- Moves the sliding jaw of a band saw's vise over 263 mm, and passes on the clamping push of a cam sleeve.
- Datum: the screw's crank end.
- From there it carries, in this order: a crank hub 26 long with a 5 mm cross pin at 11, a collar 13.9, the cam sleeve 58, and a bronze thrust washer 6. Their bores are 15 to 15.1, and all slide on from the crank end. They need about 0.2 of end play.
- The jaw's nut has 36 mm of thread. It lies from 111 to 147 with the vise open, and from 374 to 410 with it closed.
- Turning the crank clockwise must close the jaw, about 4 mm a turn.
- The sleeve pushes with up to 4.9 kN, through the washer toward the jaw. The screw must not turn back under it.
- Chips and coolant fall through the slot above; greased.
- The bed's wall stands at 478.
- 1,200 a year.

One bar serves as shaft, thrust collar and screw. It is turned from 20 mm bright C45.

- **Thread:** Tr20x4 gives 4 mm a turn. It is left-handed, because a right-handed screw turned clockwise would draw the nut toward the crank and open the jaw. Its lead angle is 4 / (pi x 18), about 4 degrees, so friction keeps the cam's push from unwinding it.
- **Journal:** 14.95 mm, so that crank, collar, sleeve and washer slide on.
- **Collar:** the washer bears on a 20 mm shoulder at 104.1 mm. The four parts add up to 103.9, which leaves the end play. The push gives 4900 / 135 = 36 MPa on this ring.
- **Relief:** behind the collar the bar is cut to 15 mm, below the thread's root, so the tool runs out freely. That section carries 4900 / 177 = 28 MPa.
- **Length:** 420 mm keeps the nut fully engaged when the vise is closed.

Both thread ends are chamfered past the root, so no thin edge is left to break off.

CAD program (build123d, mm):

```python
"""Lead screw."""

from math import atan2, ceil, cos, degrees, dist, pi, radians, sin, tan
from build123d import *

LEAD_D, LEAD_PITCH, LEAD_L, JOURNAL_D = 20, 4, 420, 15  # Tr20x4, left-handed
CAM_X = -545
CAM_L = 58
THRUST_WASHER = (15.1, 28, 6)
CRANK_X = -585
CRANK_T = 22
X = (1, 0, 0)
Y = (0, 1, 0)
Z = (0, 0, 1)
CUT = Mode.SUBTRACT
HERE = Location()


def point(frame, *p):
    return list((frame * Pos(*p)).position)


def way(frame, v):
    return list(Vector(point(frame, *v)) - frame.position)


def polar(r, angle, centre=(0, 0)):
    return centre[0] + r * cos(radians(angle)), centre[1] + r * sin(radians(angle))


COLLAR = CAM_X - CRANK_X + CAM_L + 0.1 + THRUST_WASHER[2]  # from the lead screw's crank end


def several(items):
    return items if isinstance(items, list) else [items]


def across(axis, at):
    return {X: Plane.YZ.offset(at), Y: Plane.XZ.offset(-at), Z: Plane.XY.offset(at)}[axis].location


def rounded(a, b, c):
    """Start, middle and end of the arc at corner b of the path a, b, c; a sharp corner gives one point."""
    turn = shifted(a, b, c, 0)[1]
    if not any(b[2:]) or abs(turn) < 1e-6:
        return [b[:2]]
    radius = b[2] if turn > 0 else -b[2]
    centre, heading = shifted(a, b, c, radius)[0], atan2(b[1] - a[1], b[0] - a[0])
    return [polar(radius, degrees(heading + turn * k / 2) - 90, centre) for k in range(3)]


def outline(corners):
    """A sketch through corners (a, b) or (a, b, radius)."""
    bends = [rounded(*three) for three in zip(corners[-1:] + corners, corners, corners[1:] + corners)]
    with BuildSketch() as sketch:
        with BuildLine():
            arcs = [ThreePointArc(*bend, mode=Mode.PRIVATE) for bend in bends if len(bend) > 1]
            lines = [Line(a[-1], b[0], mode=Mode.PRIVATE) for a, b in zip(bends, bends[1:] + bends) if dist(a[-1], b[0]) > 1e-6]
        make_face([edge for curve in lines + arcs for edge in curve.edges()])
    return sketch.sketch


def shifted(a, b, c, by):
    """Corner b of the path a, b, c, moved so that both legs lie further left."""
    first, second = atan2(b[1] - a[1], b[0] - a[0]), atan2(c[1] - b[1], c[0] - b[0])
    first, second = (second if a == b else first), (first if b == c else second)
    turn = (second - first + pi) % (2 * pi) - pi
    return polar(by / cos(turn / 2), degrees(first + turn / 2) + 90, b), turn


def boss(axis, centres, d, lo, hi, mode=Mode.ADD, at=HERE):
    with Locations(*[at * across(axis, (lo + hi) / 2) * Pos(*c) for c in several(centres)]):
        Cylinder(d / 2, hi - lo, mode=mode)


def hole(axis, centres, d, lo, hi, at=HERE):
    boss(axis, centres, d, lo, hi, CUT, at)


def turned(profile, mode=Mode.ADD, at=HERE):
    """Revolves (r, z) corners about z."""
    revolve(at * Plane.XZ.location * outline(profile), Axis(at.position, way(at, Z)), mode=mode)


def trapezoid_root(d, pitch, inside=False):
    """Diameter and width of a trapezoidal thread's root."""
    return (d + 0.5, 0.35 * pitch) if inside else (d - pitch - 0.5, 0.35 * pitch + 0.1)


def trapezoid(d, lead, start, end, starts=1, left=False, inside=False, at=HERE):
    """Cuts a trapezoidal thread along z; the middle of a groove crosses +x at z = start."""
    pitch = lead / starts
    root, width = trapezoid_root(d, pitch, inside)
    rise = (pitch / 2 + 0.5) * (-1 if inside else 1)
    groove = [(root / 2 + h, side * (width / 2 + abs(h) * tan(radians(15)))) for h, side in ((0, -1), (rise, -1), (rise, 1), (0, 1))]
    turn = Solid.sweep((Plane.XZ.location * outline(groove)).face(), Wire([Edge.make_helix(lead, lead, d / 2, lefthand=left)]), is_frenet=True)
    add([at * Pos(0, 0, start + k * lead) * Rot(0, 0, 360 * s / starts) * turn for k in range(ceil((end - start) / lead)) for s in range(starts)], mode=CUT)


LEAD_THREAD = COLLAR + 12  # where the lead screw's thread starts
THREAD_CHAMFER = 2.5  # at both ends of a trapezoidal thread, to past its root, so that it leaves no feather edge


def lead_screw_profile():
    journal, r, relief = JOURNAL_D / 2 - 0.025, LEAD_D / 2, JOURNAL_D / 2
    return [(0, 0), (journal - 1, 0), (journal, 1), (journal, COLLAR), (r, COLLAR), (r, COLLAR + 4), (relief, COLLAR + 4), (relief, LEAD_THREAD),
            (r, LEAD_THREAD + THREAD_CHAMFER), (r, LEAD_L - THREAD_CHAMFER), (relief, LEAD_L), (0, LEAD_L)]


with BuildPart() as part:
    turned(lead_screw_profile())
    hole(X, (0, CRANK_T / 2), 5, -10, 10)
    trapezoid(LEAD_D, LEAD_PITCH, LEAD_THREAD - LEAD_PITCH, LEAD_L + 2, left=True)

result = part.part
```
